- Condenses oil vapour by cooling a diffusion pump's wall from outside. Up to 1,350 W.
- Datum: pump axis and height of the backing arm's axis; angles anticlockwise from the arm, seen from above.
- Shell: 154 mm across up to 78 mm, widening to 252 mm at 247 mm.
- The arm's collar, 50 mm across, reaches 88 mm from the pump axis.
- Upper joint: 10 × 1.5 mm tube at 90°, 148 mm from the axis, 247 mm up, running along the shell.
- Lower joint: the same tube, parallel to the arm, 120 mm out, 43 mm to its clockwise side, 35.5 mm up.
- Two switch pads, 34 mm high, must each touch two turns: at 105°, 61 mm up, and at 180°, 41 mm up.
- Water: 2 l/min, 4 bar at most. Tube comes in 6 m lengths.
- 300 a year.

Tube length sets the pitch. With 25 mm between turns, the coil takes about 5.9 m of 10 × 1.5 mm 304L tube and comes from one 6 m length. At 20 mm it would need about 7 m and a joint in the middle. The same pitch puts two turns under each 34 mm pad.

The coil has nine and a quarter turns. The lowest starts 30.5 mm above the arm's axis, which clears the collar by 0.5 mm, and rises only 10.5 mm. Where the shell widens, the bend radius grows every quarter turn, from 82 to 131 mm, so the tube follows it closely enough to braze.

At the top the tube swings 17 mm clear of the shell, so that the butt weld can be reached all round. At the bottom a 25 mm bend turns it out to the condenser's tube.

If all the heat goes into the water, it warms by 1,350 / (4,186 × 0.0333) = 9.7 K.

The model, in build123d:

```python
"""Body coil, drawn upside down: the origin is the tube's end at the lower joint, x points back along the arm to the shell, z down.

COIL_Z, FLARE_Z and BULGE_Z are heights in the pump, where the arm's axis lies at 169.
"""

from math import atan2, ceil, cos, degrees, pi, radians, sin, sqrt, tan
from build123d import *

CUT = Mode.SUBTRACT
WALL = 2
BOILER_R, BULGE_R, NECK_R = 77, 126, 96
FLARE_Z, BULGE_Z, CONE_BLEND = 256, 407, 60
CAN_D = 76.1
WATER_D = 10
WATER_WALL = 1.5
JOINT_BEND = 25
BRAZE_GAP, ROOT_GAP = 0.15, 0.1
STANDS_OFF = WATER_D / 2 + BRAZE_GAP
COIL_Z, COIL_FIRST, COIL_PITCH, COIL_QUARTERS = 199.5, 10.5, 25, 33
LIFT, LIFT_ANGLE = 17, 40  # at the upper butt weld the tube stands clear of the shell
JOINT_X, JOINT_RISE = 120, 5  # butt weld between body and condenser
COIL_EASE = 6  # length over which the pitch changes


def shell_r(z, off=0):
    """Radius at height z of a face that stands off the shell's outside."""
    slope, out = atan2(BULGE_R - BOILER_R, BULGE_Z - FLARE_Z), WALL + off
    low, high = FLARE_Z - CONE_BLEND * tan(slope / 2), BULGE_Z + CONE_BLEND * tan(slope / 2)
    if z < low + (CONE_BLEND - out) * sin(slope):
        return BOILER_R - WALL + CONE_BLEND - sqrt((CONE_BLEND - out) ** 2 - max(z - low, 0) ** 2)
    if z > high - (CONE_BLEND + out) * sin(slope):
        return BULGE_R - WALL - CONE_BLEND + sqrt((CONE_BLEND + out) ** 2 - max(high - z, 0) ** 2)
    return BOILER_R - WALL + (z - FLARE_Z) * tan(slope) + out / cos(slope)


def two_arcs(start, enters, end, leaves):
    """Two tangent arcs between two points with given directions."""
    chord, both = end - start, enters + leaves
    arm = chord.dot(chord) / (chord.dot(both) + sqrt(chord.dot(both) ** 2 + 2 * (1 - enters.dot(leaves)) * chord.dot(chord)))
    first = Edge.make_tangent_arc(start, enters, (start + end + (enters - leaves) * arm) / 2)
    return [first, Edge.make_tangent_arc(first @ 1, first % 1, end)]


def centre_line(moves):
    """Edges and end of a tube that starts along x: ("FEED", length), ("TURN", angle), ("BEND", angle, radius, pitch)."""
    here, edges = Location(), []
    for (word, *sizes), following in zip(moves, moves[1:] + moves[-1:]):
        if word == "TURN":
            here *= Rot(sizes[0], 0, 0)
        elif word == "FEED":
            start, here = here, here * Pos(sizes[0], 0, 0)
            edges.append(Edge.make_line(start.position, here.position))
        else:
            angle, r, pitch = sizes
            slope, ease = pitch / (2 * pi * r), degrees(COIL_EASE / r)
            enters = edges[-1] % 1 if edges else Vector(1, 0, slope).normalized()
            first = [ease] if abs(enters.dot(Plane(here).z_dir) - slope) > 0.005 else []
            last = [ease] if pitch and following[0] != "BEND" else []
            parts = ceil(angle / 90)
            steps = first + [(angle - sum(first + last)) / parts] * parts + last
            for i, step in enumerate(steps, 1):
                start, here = here, here * Pos(0, r, pitch * step / 360) * Rot(0, 0, step) * Pos(0, -r, 0)
                leaves = (Plane(here).x_dir + Plane(here).z_dir * (0 if last and i == len(steps) else slope)).normalized()
                edges += two_arcs(start.position, enters, here.position, leaves)
                enters = leaves
    return edges, here


def coil_r(quarter):
    return shell_r(COIL_Z + COIL_FIRST + (quarter + 0.5) * COIL_PITCH / 4, STANDS_OFF)


def lifted_end(r):
    """A quarter turn that leaves the shell and ends level, with room all round for the welder."""
    angle, lever = radians(LIFT_ANGLE), r - JOINT_BEND
    away = (LIFT + lever * (1 - cos(angle))) / sin(angle)
    return [("BEND", 90 - LIFT_ANGLE, r, COIL_PITCH * 90 / (90 - LIFT_ANGLE)), ("FEED", away),
            ("BEND", LIFT_ANGLE, JOINT_BEND, 0), ("FEED", lever * sin(angle) - away * cos(angle) - ROOT_GAP / 2)]


LOW_R, HIGH_R, NECK_COIL_R, CAN_COIL_R = (r + STANDS_OFF for r in (BOILER_R, BULGE_R, NECK_R, CAN_D / 2))
QUARTER_RS = [(coil_r(q - 1) + coil_r(q + 1)) / 2 for q in range(COIL_QUARTERS)]
BODY_COIL = [("FEED", JOINT_X - LOW_R - JOINT_BEND), ("BEND", 90, JOINT_BEND, 4 * JOINT_RISE), ("FEED", CAN_COIL_R - JOINT_BEND), ("TURN", 180),
             ("BEND", 360, LOW_R, COIL_FIRST), *[("BEND", 90, r, COIL_PITCH) for r in QUARTER_RS[:-1]], *lifted_end(QUARTER_RS[-1])]
moves = BODY_COIL

path = Wire(centre_line(moves)[0])
with BuildSketch(*[Plane(path @ end, z_dir=path % end) for end in (0, 1)]) as ends:
    Circle(WATER_D / 2)
    Circle(WATER_D / 2 - WATER_WALL, mode=CUT)
mouth = ends.sketch.faces().sort_by_distance(path @ 0)[0]
walls = [face for rim in mouth.wires() for face in Shell.sweep(rim, path).faces()]

result = Solid(Shell([*walls, *ends.sketch.faces()]))
```
